A removable acrylic cover beside a glove box has to be tied to the chamber's 6 mm side wall by a strip hidden behind the cover's sloping front. Measured up the slope from the wall's lower front corner, it has six holes at 105 to 505 mm in steps of 80 mm, all 14 mm behind the cover's inner face; M4 x 16 screws come through them from inside the chamber, each with a 0.8 mm sealing washer under its head. The cover is 6 mm thick too and starts to bend at 524 mm, a hand may pull it with 50 N, and the yearly need is 150.

The strip has to hold the cover without a screw showing outside. I rout it from white acrylic, so that its long edge can be cemented to the acrylic cover while its flat side meets the wall.

It is 430 mm long and ends at 520 mm, 4 mm short of the bend, so the whole edge lies on flat sheet. The thickness is 10 mm: past wall and washer, 16 - 6 - 0.8 = 9.2 mm of screw is left, which all finds thread and does not come out behind. The six M4 threads go right through, since the washers seal the chamber.

A width of 24 mm leaves 10 mm from the screw line to the free edge. The cemented edge is 430 x 10 mm, so a straight pull of 50 N loads it with only 50 / 4,300 = 0.0116 MPa.

The model, in CadQuery:

```python
"""Left cleat. x runs up the slope from the wall's lower front corner, y out of the slope from the cover's outer face; the side at z = THICK meets the wall."""

import cadquery as cq

THICK = 10
THIN = 6
COVER_SCREWS = [(105 + 80 * k, -20) for k in range(6)]  # s up the slope (x), n out of it (y)


def grown(span, by):
    return span[0] - by, span[1] + by


s = grown((COVER_SCREWS[0][0], COVER_SCREWS[-1][0]), 15)
n = (-30, -THIN)

result = (
    cq.Workplane("XY", origin=(s[0], n[0], 0))
    .box(s[1] - s[0], n[1] - n[0], THICK, centered=False)
    .faces(">Z")
    .workplane(origin=(0, 0, THICK))
    .pushPoints(COVER_SCREWS)
    .hole(4)
)
```
